The left focus shaft of our microscope needs a fixed bearing in the cast aluminium body that also carries the parts around it. Measure along the shaft from the body's machined outer face, outward positive.

- The body's bore is 16 mm, 12 mm long.
- The steel shaft is 10.46 mm. Its pinion ends at −24 and a gear hub starts at 16.4.
- A gear carrier with a 14 mm bore turns by hand from 10.2 to 15.9.
- A brake-adjusting ring with an M24 x 1 thread, 6.5 mm long, works between about 1 and 8.5. It must come to a firm stop at 8.5.
- A spring washer of 25.3 mm bore has to pass over from outside, and after it a nylon friction washer of 25 mm bore, which lies against the gear carrier from 9.2 to 10.2.

The worst load is 83 N across the pinion. Greased, indoors, 400 a year.

One turned piece keeps all these diameters on a common axis. Brass runs well on a greased steel shaft and needs no coating.

The body end is 16.04 mm in the 16 mm bore, with a taper to start it, and a shoulder seats on the body's face. The 10.5 mm bore runs from −23.9 to 16.3. The pinion overhangs its inner end, so 83 N gives about 1 MPa at that edge (83 / (40 × 10.5) × (1 + 6 × 26 / 40)), which is little for brass. Pressing can close the bore by up to 0.04 mm, which is all of the shaft's play, so it is checked afterwards and reamed if tight.

Outside come the M24 x 1 thread, a relief, and a 24.8 mm collar whose inner face at 8.5 stops the ring. The collar is larger than the thread but still passes both washers, the tighter one with 0.2 mm of play. The ring therefore goes on from the body end, before the sleeve is pressed in. Beyond the collar, a 13.96 mm journal carries the gear carrier.

The model, in CadQuery:

```python
"""Sleeve."""

import cadquery as cq

RACK_X = -21
SHAFT_D = 10.5
SLEEVE_D = 16
JOURNAL_D = 14
RING_THREAD = 24
PINION_W = 12
PINION_AT = -RACK_X - PINION_W / 2
SLEEVE_AT = 51
WAVE_AT = 59
HUB_AT = 67.4
TENSION_TURN = 180
COLLAR = WAVE_AT - SLEEVE_AT + TENSION_TURN / 360
SLEEVE_ENDS = (PINION_AT + PINION_W + 0.1 - SLEEVE_AT, HUB_AT - 0.1 - SLEEVE_AT)
SLEEVE = ([(15.4, SLEEVE_ENDS[0]), (15.4, -12), (SLEEVE_D + 0.04, -11), (SLEEVE_D + 0.04, 0), (22.6, 0), (RING_THREAD, 0.7), (RING_THREAD, COLLAR - 2), (22.4, COLLAR - 2), (22.4, COLLAR),
           (24.8, COLLAR), (24.8, 10), (JOURNAL_D - 0.04, 10), (JOURNAL_D - 0.04, SLEEVE_ENDS[1])], [(SHAFT_D, z) for z in SLEEVE_ENDS])


def turned(outside, bore=()):
    """A round piece. A bore that ends on diameter 0 is blind."""
    first, last = outside[0][1], outside[-1][1]
    inside = [*bore, (0, last)] if bore and bore[-1][0] == 0 else bore or [(0, first), (0, last)]
    profile = [(d / 2, z) for d, z in dict.fromkeys([*outside, *inside[::-1]])]
    return cq.Workplane("XZ").polyline(profile).close().revolve(360, (0, 0, 0), (0, 1, 0))


result = turned(*SLEEVE)
```
